Design the catch on the back of a spin dryer's door, in which a spring-driven pin locks the door while the rotor turns. Millimetres from the centre of its seat on the door's back, seen from the front.

- Lock pin: 6 across, vertical, 21.5 behind the seat. Its tip is 3 below the centre when shot and 7 above when withdrawn. The spring pushes with up to 14 N.
- If the door is shut with the pin already out, the catch must lift the pin and let it drop in. Closing by hand should take under 20 N.
- A fixed steel plate lies 6.5 to 11.5 behind the seat. Its slot reaches 12 left, 8 right, and 7 up and down.
- Hinge axis: 330.5 right, 10 in front of the seat.
- Pull on the locked door: 200 N.
- Damp air, deionized water.
- 120 a year.

The catch is a tongue 10 mm high and 12 wide, with an 8 mm eye for the 6 mm pin. A shot pin reaches 8 mm into it.

Its tip is ramped at 30° over 16 mm. The tip's upper edge lies 4.2 mm below the centre, so it slips under a shot pin. The ramp then lifts the pin by 8 of its 10 mm, and the pin drops into the eye. This takes 14 x tan 30° = 8 N before friction.

As the door swings, the tongue's far corner moves about 4 mm outward; the slot leaves 6 mm there.

The foot is 4 mm thick and its M4 screws are countersunk. Cap heads would stand 8 mm high and strike the plate at 6.5.

Beside the eye 2 mm of steel remains on each side: 200 / (2 x 2 x 10) = 5 MPa. The outline, ramp included, is laser-cut from 12 mm 316L plate, which resists the damp; eye and screw holes are drilled.

The part in CadQuery (millimetres):

```python
"""Keeper. A tongue on the back of the door. Its ramp lifts a shot pin, which then drops into the eye."""

from math import radians, tan
import cadquery as cq

SIDES = (-1, 1)

CLEAR = {3: 3.4, 4: 4.5, 5: 5.5, 6: 6.6, 8: 9}
SINK_RATIO = 2.24
DOOR_T = 20
KEEPER_SCREW_V = 12
KEEPER_FOOT, TONGUE_T, KEEPER_EYE, TONGUE_END, RAMP_L, RAMP_ANGLE = (12, 36, 4), 10, 8, 23, 16, 30
FACE_W = -26.5
FACE_T = 5
LOCK_BODY = (32, 50, 20)
LOCK_W = FACE_W - FACE_T - LOCK_BODY[2] / 2

eye, half = LOCK_W + DOOR_T, TONGUE_T / 2
tip = eye - TONGUE_END

foot = cq.Workplane("XY", origin=(0, 0, -KEEPER_FOOT[2])).box(*KEEPER_FOOT, centered=(True, True, False))
tongue = (
    cq.Workplane("YZ")
    .polyline([(-half, 0), (-half, tip), (half - RAMP_L * tan(radians(RAMP_ANGLE)), tip), (half, tip + RAMP_L), (half, 0)])
    .close()
    .extrude(KEEPER_FOOT[0] / 2, both=True)
)
eye_hole = cq.Workplane("XZ", origin=(0, 0, eye)).circle(KEEPER_EYE / 2).extrude(half, both=True)
foot_back = cq.Workplane(cq.Plane(origin=(0, 0, -KEEPER_FOOT[2]), xDir=(1, 0, 0), normal=(0, 0, -1)))

result = (
    foot.union(tongue)
    .cut(eye_hole)
    # For ISO 10642 heads.
    .copyWorkplane(foot_back)
    .pushPoints([(0, s * KEEPER_SCREW_V) for s in SIDES])
    .cskHole(CLEAR[4], SINK_RATIO * 4, 90, depth=KEEPER_FOOT[2])
)
```
